A stone carving router stands on members that lie across the floor under its base. Design the one used at the middle and the rear.

- It carries two walls, each 150 mm wide, centred 895 mm either side of the machine's middle, with their undersides 280 mm above the floor.
- The base is 1940 mm wide over a 6 mm closing plate at each end of the member.
- Lengthwise members meet its front face, and at the middle position its rear face too: one 100 x 100 mm at the middle, centred 160 mm up, and one 150 x 70 mm under each wall, flush with the top.
- A 3 mm stainless steel tray lies on it between the walls, and is welded to it at the middle position. There, two stainless table bearers 40 mm wide run in the tray above it, 45 mm either side of its centreline, with about 3 N per mm of length each.
- Total load about 20 kN. Wet floor, stone slurry.
- All other neighbours are mild steel, welded to it.
- 400 a year.

The neighbours fix a height of 280 mm and a length of 1940 - 2 x 6 = 1928 mm. Width and wall are mine to choose.

The two bearers cover 130 mm, so the top needs at least that much flat. A 180 mm wide tube with 12 mm corners gives 156 mm. With an 8 mm wall, a bearer's 3 N/mm acts 37 mm from the tube's side: 3 x 37 / (8²/6) = 10 MPa in the top. Under a wall, even 10 kN on two sides 150 mm long is only 4 MPa. The 8 mm therefore serves welding and stiffness more than strength.

S235 tube welds to the mild steel frame without preparation; the joint to the stainless tray takes 309L filler. Two square saw cuts finish the piece; it has no holes. 280 x 180 mm isn't a usual stock size, though: a mill must roll the tube to order, 400 x 1.928 = 771 m a year. If none will, two channels bent from 8 mm plate are welded together lengthwise, with the seams ground flush where neighbours meet them. Such plate needs an inside radius of about 12 mm, so the corners grow to 12 + 8 = 20 mm; the top keeps 180 - 2 x 20 = 140 mm of flat, still enough for the bearers' 130 mm. The closing plates keep slurry out of the inside, and it is painted together with the frame.

The model, in CadQuery:

```python
"""Leg. x runs along it and z up; the origin is the middle of the tube, 140 mm above the floor."""

import cadquery as cq

HALF = 970
TUBE_R = 12
CAP_T = 6
LEG_W, LEG_H, LEG_WALL = 180, 280, 8
LEG_L = 2 * (HALF - CAP_T)


def tube(length, w, h, wall, r=TUBE_R):
    bore = (
        cq.Workplane("XY")
        .box(length, w - 2 * wall, h - 2 * wall)
        .edges("|X")
        .fillet(r - wall)
    )
    return cq.Workplane("XY").box(length, w, h).edges("|X").fillet(r).cut(bore)


result = tube(LEG_L, LEG_W, LEG_H, LEG_WALL)
```
